- Covers the encoder at the back of a servo motor and keeps out drips and objects over 1 mm (IP42).
- Datum: the plane of four metal pads on the rear bracket, rearward positive.
- Pads with M3 threads, 6.8 mm deep, lie on an 82 mm circle at 60° and every 90° from +x toward +y.
- A flat rubber gasket, 1 mm thick, lies round the rim, whose outline is four 49 mm bands, 80 mm across, with corner recesses down to a 77.6 mm circle. The pads stand 0.8 mm above the bracket's face and so set the gasket's squeeze. A ring on the bracket, 67.4 mm across at datum and 1.7 mm high, can centre the cap.
- The motor's body screws lie on the same 82 mm circle at 30° and every 90°. Their notches in the bracket are open to the outside and reach in to 35.8 mm radius; the gasket must be pressed inside them.
- Inside: boards within 26 mm radius, up to 29.1 mm high; encoder mount to x = ±33.5 mm.
- A 6 mm cable leaves on +y, 6.2 mm above datum, in a grooved rubber bushing with an 8.65 mm neck; the groove takes a wall from y = 36.8 to 39.9 mm. The cable is connected before the cap goes on.
- Room: 48 mm rearward, 90 mm square.
- Up to 96 °C.
- Quantity: 30,000 a year.

A closed shell with bosses inside, wanted in tens of thousands, is a die casting. A380 also passes heat from the electronics. I shape it so that nothing needs machining.

The cap is 33.2 mm high with a 3 mm floor, which leaves about 1.1 mm over the tallest connector. Walls start at 3 mm, with 1° of draft outside and 1.5° inside. The screw holes are cored, tapering from 4.7 mm at the rim to 3.5 mm under the head. Notches 8 mm deep sink the screw heads.

Eight bosses come in to 34 mm radius. They fit round the bracket's ring with about 0.3 mm of play and press on the gasket at the band corners. The four without screws are cored 6.5 mm wide to avoid thick lumps. The cable opening is a U, 8.4 mm wide and open at the rim, so the cap slides over a bushing already on its cable.

The part in CadQuery (millimetres):

```python
"""Encoder cap."""

import math
import cadquery as cq

SIZE = 80
BODY_L = 145
BAND = 49  # the four flat sides, between the corner recesses
WEB_D = 77.6  # floor of the corner recesses; it clears the washers of the M6 mounting bolts
RECESS_R = 3
FRONT_L, FRAME_L, REAR_L = 15, 90, 6
SCREW_CIRCLE, SCREW_ANGLE = 82, 30  # body and cap screws, to either side of each band's middle
DRAFT = 1.5
CORE_DRAFT = 3
GASKET_GAP = 0.8
CAP_DRAFT, CAP_CORNER_R, CAP_EDGE_R = 1, 2.5, 1.5
CAP_NOTCH_R, CAP_NOTCH_L = 4, 8
CAP_WALL, CAP_ROOM_R, CAP_FLOOR_R = 3, 1.45, 0.6
CAP_CORE_D, CAP_CORE_R, CAP_CORE_ANGLE = 6.5, 39, 29  # in the bosses over the body screws
CAP_HOLE = (4.7, 3.5)  # cored, at the rim and under the head
CABLE_Z = 118
BUSHING_W = 8.4
REAR_Z = FRONT_L + FRAME_L
REAR_FACE_Z = REAR_Z + REAR_L
CAP_Z = REAR_FACE_Z + GASKET_GAP
CAP_L = BODY_L - CAP_Z


def polar(radius, angle):
    return radius * math.cos(math.radians(angle)), radius * math.sin(math.radians(angle))


def slope(angle):
    return math.tan(math.radians(angle))


QUARTERS = (0, 90, 180, 270)
BODY_SCREWS = [polar(SCREW_CIRCLE / 2, SCREW_ANGLE + a) for a in QUARTERS]
CAP_SCREWS = [polar(SCREW_CIRCLE / 2, 90 - SCREW_ANGLE + a) for a in QUARTERS]
CAP_CORES = [polar(CAP_CORE_R, CAP_CORE_ANGLE + a) for a in QUARTERS]


def drafted(outline, height, angle, edge=0):
    """A prism with walls that lean in by the angle and a radius round the far end; outline gives its section at an inset."""
    far_end = outline(height * slope(angle)).moved(cq.Location(cq.Vector(0, 0, height)))
    prism = cq.Workplane("XY").placeSketch(outline(0), far_end).loft(ruled=True)
    return prism.faces(">Z").edges().fillet(edge) if edge else prism


def cross(inset):
    """Four flat bands and four recesses, with sharp corners."""
    return (
        cq.Sketch()
        .rect(SIZE - 2 * inset, BAND - 2 * inset)
        .rect(BAND - 2 * inset, SIZE - 2 * inset)
        .circle(WEB_D / 2 - inset)
        .clean()
    )


def body_outline(inset=0):
    """The section that frame, brackets and cap share: four flat bands and four recesses."""
    return (
        cross(inset)
        .vertices()
        .filter(lambda v: math.hypot(v.X, v.Y) < SIZE / 2)
        .fillet(RECESS_R + inset)
        .reset()
        .vertices()
        .filter(lambda v: math.hypot(v.X, v.Y) > (SIZE + 5) / 2)
        .fillet(CAP_CORNER_R - inset)
        .reset()
    )


def rounded_square(size, radius):
    return cq.Sketch().rect(size, size).vertices().fillet(radius).reset()


def notch_centres(places, radius):
    """Room round each screw, open to both outer faces of its band's corner."""
    return [(x + math.copysign(radius, x), y + math.copysign(radius, y)) for x, y in places]


def notch_outline(inset=0):
    return rounded_square(4 * CAP_NOTCH_R - 2 * inset, CAP_NOTCH_R - inset)


def room_outline(inset=0):
    bosses = CAP_SCREWS + BODY_SCREWS  # those over the body screws press the gasket inside the bracket's notches
    boss_r = CAP_NOTCH_R + CAP_WALL + inset
    return (
        cross(CAP_WALL + inset)
        .push(notch_centres(bosses, boss_r))
        .face(rounded_square(4 * boss_r, boss_r), mode="s")
        .reset()
        .clean()
        .vertices()
        .filter(lambda v: min(math.dist((v.X, v.Y), p) for p in bosses) > boss_r + 0.01)
        .fillet(CAP_ROOM_R - inset)
        .reset()
    )


def make_cap_outside():
    outside = drafted(body_outline, CAP_L, CAP_DRAFT, CAP_EDGE_R)
    notch = drafted(notch_outline, CAP_NOTCH_L, -DRAFT)
    for x, y in notch_centres(CAP_SCREWS, CAP_NOTCH_R):
        outside = outside.cut(notch.translate((x, y, CAP_L - CAP_NOTCH_L)))
    return outside


def make_bushing_cut(width, height):
    """A U that is open toward the cap's rim, round the cable; height is its y."""
    reach = CABLE_Z - CAP_Z
    flare = width / 2 + reach * slope(CORE_DRAFT)
    return (
        cq.Workplane("XZ", origin=(0, height, 0))
        .moveTo(-width / 2, reach)
        .lineTo(-flare, 0)
        .lineTo(flare, 0)
        .lineTo(width / 2, reach)
        .threePointArc((0, reach + width / 2), (-width / 2, reach))
        .close()
        .extrude(-3 * CAP_WALL)
    )


def make_encoder_cap():
    cores = (
        cq.Workplane("XY")
        .pushPoints(CAP_CORES)
        .circle(CAP_CORE_D / 2)
        .extrude(CAP_L - 2 * CAP_WALL, taper=DRAFT)
    )
    hole = cq.Solid.makeCone(CAP_HOLE[0] / 2, CAP_HOLE[1] / 2, CAP_L - CAP_NOTCH_L)
    holes = cq.Workplane("XY").pushPoints(CAP_SCREWS).eachpoint(lambda loc: hole.moved(loc))
    return (
        make_cap_outside()
        .cut(drafted(room_outline, CAP_L - CAP_WALL, DRAFT, CAP_FLOOR_R))
        .cut(make_bushing_cut(BUSHING_W, SIZE / 2 - 2 * CAP_WALL))
        .cut(cores)
        .cut(holes)
    )


result = make_encoder_cap()
```
